The part holds a wrist motor's stator and rear bearing in line, and carries brake and circuit boards on its back. Heights run from the joint's driven face. The stator, 60 mm across, lies at 53 to 66 mm; its windings reach 70.5. The bearing, 27 mm across, lies at 67 to 71 mm with a 1 mm wave spring behind it, on a 20 mm shaft. In front, a plate ends at 46 mm with a 60 mm spigot, 1.5 mm high. Behind, at 49 mm, a housing ledge with a 65 mm hole closes a 78 mm bore. Six M3 screws and a 3 mm dowel on a 70.5 mm circle clamp this stack, which passes 70 N m. Three more M3 screws on that circle start at the can's flange, with their heads sunk in the ledge, and hold only the can and what lies in front of it. The back, at 76.5 mm, takes three M3 studs at 27 mm radius, a brake bracket (two M3 screws, a 4 mm dowel), three motor wires, and a turning 29.5 mm disc sunk by 1 mm. 900 a year.

Stator and bearing must share one axis, so both seats are turned in a single chucking. 6061-T6 cuts well and leads the motor's heat to the housing.

The 60 mm bore slides over the plate's spigot and stops the stator at a 58 mm shoulder. The barrel is 64 mm outside: a 2 mm wall that clears the ledge's hole by 0.5 mm. A flange of 77.6 × 3 mm fills the space between plate and ledge, and carries the clamping force. Its dowel hole is a radial slot, so only the spigot centres the can.

Round the bearing's boss, an annular pocket down to 71.5 mm leaves the windings 1 mm. The floor behind it is 5 mm thick, which gives the M3 threads their length. A 31.5 mm recess, 1.5 mm deep, clears the turning disc, and a 6 mm hole lets the wires out.

The model, in CadQuery:

```python
"""Wrist motor can."""

from math import cos, radians, sin, tan
import cadquery as cq

CLOSE_FIT = 0.02
LEAD_IN = 0.5
PITCH = 0.5  # M3
CLEAR = 3.4

# Shaft, brake, encoder and board sizes
journal = 20
bearing_d, bearing_w = 27, 4
pin_r = 21.5
stud_r = 27
lead_r = 26.5
bundle = 3.1
clutch_d = 29.5

# z runs from the face that the joint drives to its cap
bore = 78
stator_d = 60
stack_z, stack_l = 53, 13
overhang = 4.5
can_d = 64
can_flange = 3
deck = 76.5
case_screws = (6, 3, 45, 70.5)  # count, thread, length, circle

can_z = 46
ledge_z = can_z + can_flange
stack_end = stack_z + stack_l
rear_bearing = stack_end + 1
can_floor = rear_bearing + overhang
spring_seat = rear_bearing + bearing_w + 1

DOWEL_FLOAT = 0.4
CLUTCH_RECESS = 1.5
STUD_ANGLES = (90, 270, 25)
BRAKE_SCREWS = ((5.5, 8), (5.5, -8))
BRAKE_DOWEL, BRAKE_DOWEL_X = (4, 6), 6
TIP = 140  # the drill's point angle


def polar(r, angle):
    return r * cos(radians(angle)), r * sin(radians(angle))


def circle_of(count, d, start=None):
    """Evenly spaced spots; they straddle the x axis unless a start angle is given."""
    return [polar(d / 2, (180 / count if start is None else start) + 360 * k / count) for k in range(count)]


def turned(*corners):
    """A turned shape from (diameter, z) corners; a third number chamfers that corner."""
    ring, points = [cq.Vector(c[0] / 2, c[1]) for c in corners], []
    for k, (corner, here) in enumerate(zip(corners, ring)):
        neighbours = (ring[k - 1], ring[(k + 1) % len(ring)])
        points += [here + (n - here).normalized() * corner[2] for n in neighbours] if len(corner) > 2 else [here]
    return (
        cq.Workplane("XZ")
        .polyline([(p.x, p.y) for p in points])
        .close()
        .revolve(360, (0, 0, 0), (0, 1, 0))
    )


def hole_room(d, depth, core=None, runout=0):
    """A drilled hole down from z = 0; a tapped or reamed one has a narrower core that runs deeper."""
    pilot = [(core, -depth), (core, -depth - runout)] if core else []
    point = (core or d) / 2 / tan(radians(TIP / 2))
    return turned((0, 0), (d, 0), (d, -depth), *pilot, (0, -depth - runout - point))


# The can, with the room for the end windings
result = turned(
    (stator_d, can_z, LEAD_IN),
    (bore - 0.4, can_z, 0.3),
    (bore - 0.4, ledge_z, LEAD_IN),
    (can_d, ledge_z),
    (can_d, deck, LEAD_IN),
    (clutch_d + 2, deck, 0.3),
    (clutch_d + 2, deck - CLUTCH_RECESS),
    (journal + 2, deck - CLUTCH_RECESS, 0.3),
    (journal + 2, spring_seat),
    (bearing_d, spring_seat),
    (bearing_d, rear_bearing, 0.3),
    (bearing_d + 5, rear_bearing),
    (bearing_d + 5, can_floor),
    (stator_d - 2, can_floor),
    (stator_d - 2, stack_end),
    (stator_d, stack_end),
)

# Case screws, and the keeper screws between them on their circle
count, thread, _, circle = case_screws
case_holes = (
    cq.Workplane("XY", origin=(0, 0, can_z))
    .pushPoints(circle_of(count, circle) + circle_of(3, circle, 0))
    .circle(CLEAR / 2)
    .extrude(can_flange + 0.5)
)
result = result.cut(case_holes)

through = deck - can_floor + 1.1

# Studs and brake
tapped = hole_room(3, through, core=3 - PITCH, runout=1.7 * PITCH)
stud_spots = [polar(stud_r, angle) for angle in STUD_ANGLES]
brake_spots = [(-pin_r - x, y) for x, y in BRAKE_SCREWS]
for x, y in stud_spots + brake_spots:
    result = result.cut(tapped.translate((x, y, deck)))

# Motor leads
result = result.cut(hole_room(round(bundle + 3.2), through).translate((lead_r, 0, deck)))

# Brake dowel
reamed = hole_room(BRAKE_DOWEL[0], through, core=BRAKE_DOWEL[0] - 0.1, runout=0.7)
result = result.cut(reamed.translate((-pin_r - BRAKE_DOWEL_X, 0, deck)))

# The pilots alone centre the rings, so each takes its dowel in a slot along the radius.
slot_w = thread + CLOSE_FIT
dowel_slot = (
    cq.Workplane("XY", origin=(0, 0, can_z))
    .center(-circle / 2, 0)
    .slot2D(2 * DOWEL_FLOAT + slot_w, slot_w)
    .extrude(can_flange)
)
result = result.cut(dowel_slot)
```
